We need a support for the roller that guides the upper run of a rubber track, one on each side of the robot, 120 a year.

Work from the outer face of the side frame, a 12 mm steel plate with a 25 mm hole at this point. The hull closes the back of that hole. The roller's axle is finished: it has an M24 stud 44 mm long and a 44 mm shoulder, and the shoulder must seat 62 mm out from the frame. The roller's middle is then 168 mm out.

With the track at 5 kN and bending 32 degrees over the roller, the roller is pressed with 2.8 kN square to its axle. The axle has to be replaceable from outside. Mud and water reach everything here.

Because the hull closes the back, the axle cannot be held by a nut. The support has to carry the thread itself. I turn it from S355 bar and weld it to the frame.

A 24.7 mm spigot, 10 mm long, centres it in the hole and ends 2 mm short of the hull. The body is 62 mm long, which puts the axle's shoulder where it belongs. It is 54 mm in diameter: wider than the 44 mm shoulder, with 15 mm of steel around the M24 thread.

The thread is 49 mm deep, so the 44 mm stud seats on its shoulder before it can bottom. The drilled hole ends inside the body, and no water passes to the hull.

At the frame the load bends the boss with 2.8 × 168 = 470 N m, or 30 MPa in the 54 mm section. Stiffness and thread cover set the size, not strength.

The part in CadQuery (millimetres):

```python
"""Roller boss."""

import math
import cadquery as cq

CLEARANCE = {3: 3.4, 4: 4.5, 5: 5.5, 6: 6.6, 8: 9, 10: 11, 12: 13.5, 16: 17.5, 24: 25}
PITCH = {3: 0.5, 4: 0.7, 5: 0.8, 6: 1, 8: 1.25, 10: 1.5, 12: 1.75, 16: 2, 20: 2.5, 24: 3}
HULL_Y = 200
FRAME_T, SPIGOT_PLAY = 12, 0.3  # the track frames, welded all round to the hull's sides
FRAME_Y = HULL_Y + FRAME_T
ARM_W = 60
ARM_Y = FRAME_Y + 2
AXLE_Y = ARM_Y + ARM_W


def tan(degrees):
    return math.tan(math.radians(degrees))


def tap(d, depth):
    """A blind tapped hole that goes down from the origin, with the deeper core hole and the drill's point."""
    core, deep = d - PITCH[d], depth + 2 * PITCH[d]
    return (
        cq.Workplane("XZ")
        .polyline([
            (0, 0),
            (d / 2, 0),
            (d / 2, -depth),
            (core / 2, -depth),
            (core / 2, -deep),
            (0, -deep - core / 2 * tan(20)),
        ])
        .close()
        .revolve(360, (0, 0, 0), (0, 1, 0))
    )


AXLE_STUD = 44

BOSS_L, BOSS_TAP = AXLE_Y - FRAME_Y, AXLE_STUD + 5

boss = (
    cq.Workplane("XY")
    .circle(54 / 2)
    .extrude(BOSS_L)
    .faces(">Z").edges().chamfer(1)
    .faces("<Z").edges().chamfer(0.5)
)

# The foot is set in a hole of the track frame and welded all round.
spigot = (
    cq.Workplane("XY")
    .circle((CLEARANCE[24] - SPIGOT_PLAY) / 2)
    .extrude(2 - FRAME_T)
    .faces("<Z").edges().chamfer(1)
)

result = boss.union(spigot).cut(tap(24, BOSS_TAP).translate((0, 0, BOSS_L)))
```
